The side of a robot's wrist gear case is open and full of oil. It needs a lid that also carries the tail of a gear shaft. Datum: the shaft's axis and the case's face; X toward the tool, Z up, mm.

The case has a 112 H7 bore, an O-ring groove on 117.5 in its face, and eight M5 threads at X/Z ±38/±55, 62/±25, −70/8 and −58/−38. Its outline spans X −88 to 70 and Z ±63, with the corners cut off. The shaft's ball bearing, 19 across and 5 wide, lies 2 to 7 inside the face, with a 1 mm wave spring behind it that pushes with 40 N. Beyond radius 20, pinions turn 7.7 inside the face. Oil must be filled, drained and seen from this side, in several arm positions. Coolant mist outside. Quantity: 2,000 a year.

A lid that locates a bearing must itself be located, so it gets a 112 mm spigot, 3 mm high, that fits the case's bore. The bearing seat is bored from the same side and stays true to it.

I mill it from 6061-T6 plate, then tumble and paint it. The plate is 8 mm thick over the case's face and follows its eight-cornered outline. In the middle a 30 mm boss rises 4 mm above the spigot, just far enough to surround the bearing. Everywhere else the inside stays 4.7 mm clear of the pinions. The seat is 6 mm deep: 5 for the bearing, which slides in it, and 1 for the spring.

Eight M5 heads are sunk 4 mm. An M20 × 1.5 thread 40 mm above the centre takes a sight glass, and four M8 threads spread round the face take oil plugs, so that the case can be filled and drained in several arm positions.

The model, in build123d:

```python
"""Wrist cover.

The origin lies on the shaft's axis, 108 mm inside the case's face: that face is y = -108, and the outside looks toward -Y.
"""

import math
from collections import namedtuple
from build123d import *

FRONT, BACK, LEFT, RIGHT, UP, DOWN = (Vector(v) for v in ((1, 0, 0), (-1, 0, 0), (0, 1, 0), (0, -1, 0), (0, 0, 1), (0, 0, -1)))


def spot(at, axis):
    """The plane through a point, with its Z along the axis."""
    axis = Vector(axis).normalized()
    across = LEFT if abs(axis.X) > 0.9 else FRONT
    return Plane(Vector(at), across - axis * across.dot(axis), axis)


def on(axis, level, points):
    """Points on a face that is square to the axis: (y, z) across X, (x, z) across Y, (x, y) across Z."""
    k = [abs(c) for c in axis].index(1)
    return [Vector(*p[:k], level, *p[k:2]) for p in points]


def oblong(u0, v0, u1, v1, r=0):
    """An outline is a list of corners (u, v, radius)."""
    return [(u0, v0, r), (u1, v0, r), (u1, v1, r), (u0, v1, r)]


def both_sides(half):
    """An outline or a hole pattern that is symmetric about v = 0, from its upper half."""
    return [*half, *((p[0], -p[1], *p[2:]) for p in reversed(half) if p[1])]


PITCH = {3: 0.5, 4: 0.7, 5: 0.8, 6: 1, 8: 1.25, 10: 1.5, 12: 1.75, 16: 2, 20: 1.5}
CLEARANCE = {3: 3.4, 4: 4.5, 5: 5.5, 6: 6.6, 8: 9, 10: 11, 12: 13.5, 16: 18}
COUNTERBORE = {4: 7.5, 5: 10, 6: 11, 8: 14, 10: 17.5}
LEAD_IN = 0.5
PILOT_PLAY = 0.02
Bearing = namedtuple("Bearing", "bore outside wide")
B6800 = Bearing(10, 19, 5)
CASE_OUTER = -108
COVER_THICK = 8
TAIL_Y = CASE_OUTER + 7
OCTAGON = both_sides([(-88, 26, 10), (-44, 63, 10), (42, 63, 10), (70, 28, 10)])
COVER_SCREWS = [*both_sides([(-38, 55), (38, 55), (62, 25)]), (-70, 8), (-58, -38)]
SIGHT_GLASS, OIL_PLUGS = (0, 40), [(-46, 0), (48, 0), (30, 37), (30, -37)]
FEATURES = []  # a record of what has been cut into the piece; the solid doesn't depend on it


def note(kind, **sizes):
    FEATURES.append({"kind": kind, **sizes})


def corners(outline, inset=0):
    """Each corner of an outline, moved inward, as the start, middle and end of its arc."""
    points = [Vector(p[0], p[1]) for p in outline]
    hand = math.copysign(1, sum(a.cross(b).Z for a, b in zip(points, points[1:] + points[:1])))
    arcs = []
    for k, p in enumerate(points):
        a, b = (p - points[k - 1]).normalized(), (points[(k + 1) % len(points)] - p).normalized()
        turn = math.atan2(a.cross(b).Z, a.dot(b)) * hand
        inward = UP.cross(a + b).normalized() * hand
        p += inward * (inset / math.cos(turn / 2))
        r = max(outline[k][2] - math.copysign(1, turn) * inset, 1) if outline[k][2] else 0
        reach, sag = r * abs(math.tan(turn / 2)), math.copysign(r / math.cos(turn / 2) - r, turn)
        arcs.append([tuple(q)[:2] for q in (p - a * reach, p + inward * sag, p + b * reach)])
    return arcs


def sketch(axis, level, outline, inset=0):
    arcs = [on(axis, level, arc) for arc in corners(outline, inset)]
    edges = []
    for arc, following in zip(arcs, arcs[1:] + arcs[:1]):
        if (arc[0] - arc[2]).length > 1e-6:
            edges.append(Edge.make_three_point_arc(*arc))
        if (arc[2] - following[0]).length > 1e-6:
            edges.append(Edge.make_line(arc[2], following[0]))
    return Face(Wire(edges))


def prism(axis, outline, low, high, mode=Mode.ADD):
    extrude(sketch(axis, low, outline), high - low, dir=[abs(c) for c in axis], mode=mode)


def spun(at, axis, profile):
    """A body of revolution from corners (radius, height) or (radius, height, corner radius)."""
    return spot(at, axis) * Solid.revolve(sketch(LEFT, 0, [(*p, 0)[:3] for p in profile]), 360, Axis.Z)


def sink(points, axis, profile):
    """Cuts a round form into a face at each point. The axis points out of the face."""
    add([spun(p, axis, profile) for p in points], mode=Mode.SUBTRACT)


def drill(points, axis, d, depth):
    note("drill", points=points, axis=axis, d=d, depth=depth)
    sink(points, axis, [(0, 1), (d / 2, 1), (d / 2, -depth), (0, -depth - d / 2 * math.tan(math.radians(20)))])


def tap(points, axis, m, depth, pitch=None):
    pitch = pitch or PITCH[m]
    drill(points, axis, round(m - pitch, 1), depth + 2 * pitch)
    note("tap", points=points, axis=axis, d=m, depth=depth, pitch=pitch)
    sink(points, axis, oblong(0, -depth, m / 2, 1))


def bore(points, axis, d, depth, above=0):
    """A flat-bottomed recess; above: what is cleared over the face too."""
    note("bore", points=points, axis=axis, d=d, depth=depth, above=above, fit=False)
    sink(points, axis, oblong(0, -depth, d / 2, above))


def seat(points, axis, d, depth, honed=False):
    """An H7 bore with its lead-in, for a bearing, seal or pilot."""
    note("bore", points=points, axis=axis, d=d, depth=depth, above=0, fit=True, honed=honed)
    sink(points, axis, [(0, 0), (d / 2 + LEAD_IN, 0), (d / 2, -LEAD_IN), (d / 2, -depth), (0, -depth)])


def screw_holes(points, axis, m, depth, counterbore=0, countersunk=False):
    drill(points, axis, CLEARANCE[m], depth + 0.5)
    if counterbore:
        bore(points, axis, COUNTERBORE[m], counterbore)
    if countersunk:
        note("countersink", points=points, axis=axis, d=2.24 * m)
        sink(points, axis, [(0, 0), (1.12 * m, 0), (0, -1.12 * m)])


def spigot(points, axis, d, high, clear, lead=LEAD_IN):
    """Leaves a round spigot standing, with its lead-in, and clears the face round it."""
    note("spigot", points=points, axis=axis, d=d, depth=high, clear=clear, lead=lead)
    sink(points, axis, [(d / 2 - lead, 0), (clear / 2, 0), (clear / 2, -high), (d / 2, -high), (d / 2, -LEAD_IN)])


def plate(axis, outline, low, high):
    note("plate", axis=axis, floor=sketch(axis, low, outline), depth=high - low)
    prism(axis, outline, low, high)


CENTRE = [(0, 0)]

outer, inner = CASE_OUTER - COVER_THICK, TAIL_Y
with BuildPart() as cover:
    plate(LEFT, OCTAGON, outer, inner)
    spigot(on(LEFT, inner, CENTRE), LEFT, 30, inner - CASE_OUTER - 3, 190)
    spigot(on(LEFT, CASE_OUTER + 3, CENTRE), LEFT, 112 - PILOT_PLAY, 3, 190)
    seat(on(LEFT, inner, CENTRE), LEFT, B6800.outside + PILOT_PLAY, B6800.wide + 1)  # the tail bearing floats on a wave spring
    screw_holes(on(RIGHT, outer, COVER_SCREWS), RIGHT, 5, COVER_THICK, counterbore=4)
    tap(on(RIGHT, outer, OIL_PLUGS), RIGHT, 8, 14)
    tap(on(RIGHT, outer, [SIGHT_GLASS]), RIGHT, 20, 14.5)

result = cover.part
```
